Each joint of a small camera gimbal has a motor whose rotor faces the load. This housing ties the motor's fixed base to a flat arm nearer the load. Heights count from the motor's seat toward the load.

- Motor: 27.5 mm across and 23 mm long, with a turning outer bell. The base has four M3 threads at 90°, opposite pairs 19 and 16 mm apart; screws may enter 4 mm at most. M3 × 6 countersunk screws are stocked.
- The shaft end and a 6 mm clip stand up to 2 mm behind the seat.
- Lead: flat, 4.6 × 2.5 mm, leaves sideways at height 2.8 mm, 45° from the screws.
- Arm: its near face is at height 16 mm. It is a ring, 36.5 mm outside, with three 2.2 mm holes on a 32.5 mm circle, at 48°, 168° and 288° from the lead.
- Load: 18 N across the axis, 60 mm from the seat.
- 30,000 a year.

The shape is round and must hold the motor true to the arm, so it is turned from 6061-T6 bar, with seat, bore and rim cut on the same axis.

The bore is 28.5 mm, which leaves 0.5 mm round the turning bell. At the bottom a 27.6 mm step, 0.5 mm deep, centres the base. The floor is 2 mm thick, so an M3 × 6 screw enters the motor by exactly 4 mm. A 9 mm hole in the floor clears shaft and clip.

The wall is 4 mm, because the rim takes M2 threads and needs 1 mm of metal on each side of them. They are 5 mm deep and drilled in a jig.

The lead leaves through a milled window, 12 × 3.6 mm with rounded corners, and a flat outside it runs to the closed end. This gives the flat lead room on all sides. The part is tumbled and anodised.

The model, in build123d:

```python
"""Motor cup. The lead's notch looks toward +x."""

from math import cos, radians, sin
from build123d import *

M2 = 2
M2_PITCH = 0.4
M3_CLEAR = 3.2
BLIND_THREAD, BLIND_DRILL = 5, 6.5  # every blind M2 hole
EDGE = 0.3  # chamfer on machined edges
CUP_D, CUP_BORE, CUP_L, CUP_FLOOR = 36.5, 28.5, 18, 2
CUP_RIM = CUP_L - CUP_FLOOR
CUP_HOLE = 9
SEAT_STEP, SEAT_PLAY = 0.5, 0.1  # pilot for the motor's base
RIM_CIRCLE, RIM_TURN = 32.5, 60
NOTCH_W, NOTCH_H, NOTCH_Z, NOTCH_R = 12, 3.6, 2.8, 1.6  # the lead's window in the wall
NOTCH_LEVEL, NOTCH_FLOOR = 15.5, 12.5  # from the axis: the flat across the closed end, and the window's end
LEAD_TURN = 12  # degrees taken off RIM_TURN, so that the rim's holes count from the notch
SINK_D = 6.3
MOTOR_D = 27.5
BASE_PAIRS = (19, 16)


def polar(radius, angle):
    return radius * cos(radians(angle)), radius * sin(radians(angle))


RIM_HOLES = [polar(RIM_CIRCLE / 2, RIM_TURN + 120 * k) for k in range(3)]
BASE_HOLES = [polar(BASE_PAIRS[k % 2] / 2, 45 + 90 * k) for k in range(4)]


def revolved(*corners):
    """A body of revolution about z, from (radius, height) corners."""
    with BuildPart() as body:
        with BuildSketch(Plane.XZ):
            Polygon(*corners, align=None)
        revolve(axis=Axis.Z)
    return body.part


def blind_hole():
    """An M2 thread with its drilled run-out, sunk toward -z."""
    core = (M2 - M2_PITCH) / 2
    return revolved((0, 0), (0, -BLIND_DRILL - 0.6 * core), (core, -BLIND_DRILL), (core, -BLIND_THREAD), (M2 / 2, -BLIND_THREAD), (M2 / 2, 0))


out, bore, seat = CUP_D / 2, CUP_BORE / 2, (MOTOR_D + SEAT_PLAY) / 2
with BuildPart() as cup:
    add(revolved((CUP_HOLE / 2, -CUP_FLOOR), (out - EDGE, -CUP_FLOOR), (out, EDGE - CUP_FLOOR), (out, CUP_RIM - EDGE), (out - EDGE, CUP_RIM), (bore + EDGE, CUP_RIM),
                 (bore, CUP_RIM - EDGE), (bore, SEAT_STEP + bore - seat), (seat, SEAT_STEP), (seat, 0), (CUP_HOLE / 2, 0)))
    with Locations(Plane.XY.offset(-CUP_FLOOR).rotated((180, 0, 0))):
        with Locations([(x, -y) for x, y in BASE_HOLES]):
            CounterSinkHole(M3_CLEAR / 2, SINK_D / 2, 2 * CUP_FLOOR, 90)
    with Locations([Rot(0, 0, -LEAD_TURN) * Pos(x, y, CUP_RIM) for x, y in RIM_HOLES]):
        add(blind_hole(), mode=Mode.SUBTRACT)
    with BuildSketch(Plane.YZ.offset(NOTCH_FLOOR)):
        with Locations((0, NOTCH_Z)):
            RectangleRounded(NOTCH_W, NOTCH_H, NOTCH_R)
    extrude(amount=out, mode=Mode.SUBTRACT)
    with Locations((NOTCH_LEVEL, 0, NOTCH_Z)):
        Box(out, NOTCH_W, CUP_L, align=(Align.MIN, Align.CENTER, Align.MAX), mode=Mode.SUBTRACT)

result = cup.part
```
